Background: a belly-landing drone drops one wing as it stops. The cover over the aileron servo is the place to take that touch, before the linkage or an air-speed probe further inboard does.

Requirements, from a datum on the wing's lower surface (x aft, y along the span, mm):
1. Close a window at x ±23, y -40 to 10, with R3 corners.
2. Fasten with 2.2 mm screws at x ±19.5, y -35.5 and 5.5, to a frame whose face is 0.5 inside the surface.
3. Let the servo's arm through. It turns in the plane y = 0 about a point at x = 7, 6 inside the wing. It is 12 long, 1.5 thick and up to 7 wide, and swings 24° aft and 14° forward. Its rod end is 5 wide and runs aft.
4. Hold the wing's surface here at least 20 off a flat floor.
5. Take 18 N up and 9 N aft while sliding forward over grass.
6. Stand sunlight and 50 °C.
7. 100 a year.

Cover and skid are one piece, so the ground load goes straight into the four screws and the frame behind.

The plate is 1 mm thick and 0.3 mm smaller than the window all round. An 18 x 3 mm slot lets the arm swing.

The skid is a fin 22 mm deep and 3 mm thick, standing fore and aft. Its front edge slopes back at about 37°, so it rides over grass and doesn't dig in. Its lower corners are rounded to R5. At the root it is 42 mm long, and the drag there gives 9 x 22 / 882 = 0.22 MPa. The 18 N up acts as far as 16 mm aft of the root's middle and adds 18 x 16 / 882 + 18 / 126 = 0.47 MPa. Together that is 0.7 MPa, so the fin can be thin. I set it at y = -5.5. Its near face is then 4 mm from the arm's plane and 1.5 mm clear of the rod end.

ASA suits the sun. The piece is printed solid with its flat inner face on the bed, so the fin rises without support. When the sole wears, the crew first takes the rod end off the arm, as it is too wide for the slot, then unscrews the cover, fits a new one, and joins and locks the rod end again.

CAD program (CadQuery, mm):

```python
"""Servo cover. Its skid meets the ground before the horn and the pitot when the wing drops."""

import cadquery as cq

BOND = 0.1  # glue line
SCREW_HOLE = 2.4
SKIN = 0.4
INSET = SKIN + BOND
BAY_W = 46
BAY_FROM = -40
BAY_TO = 10
COVER_T, COVER_SCREWS = 1, tuple((x, y) for x in (-19.5, 19.5) for y in (-35.5, 5.5))
GUARD, GUARD_Y, GUARD_T = ((-21, 0), (8, -22), (21, -22), (21, 0)), -5.5, 3  # a skid on the cover keeps horn and pitot off the ground
SERVO_AXIS = (7, 6)


horn_slot = (
    cq.Workplane("XY", origin=(SERVO_AXIS[0], 0, INSET))
    .rect(18, 3)
    .extrude(-COVER_T)
    .edges("|Z")
    .fillet(1)
)

guard = (
    cq.Workplane("XZ", origin=(0, GUARD_Y, 0))
    .polyline(GUARD)
    .close()
    .extrude(GUARD_T / 2, both=True)
    .edges("|Y")
    .edges("<Z")
    .fillet(5)
)

cover = (
    cq.Workplane("XY", origin=(0, (BAY_FROM + BAY_TO) / 2, INSET))
    .rect(BAY_W - 0.6, BAY_TO - BAY_FROM - 0.6)
    .extrude(-COVER_T)
    .edges("|Z")
    .fillet(3)
    .faces(">Z")
    .workplane(origin=(0, 0, INSET))
    .pushPoints(COVER_SCREWS)
    .hole(SCREW_HOLE)
    .cut(horn_slot)
    .union(guard)
)

result = cover
```
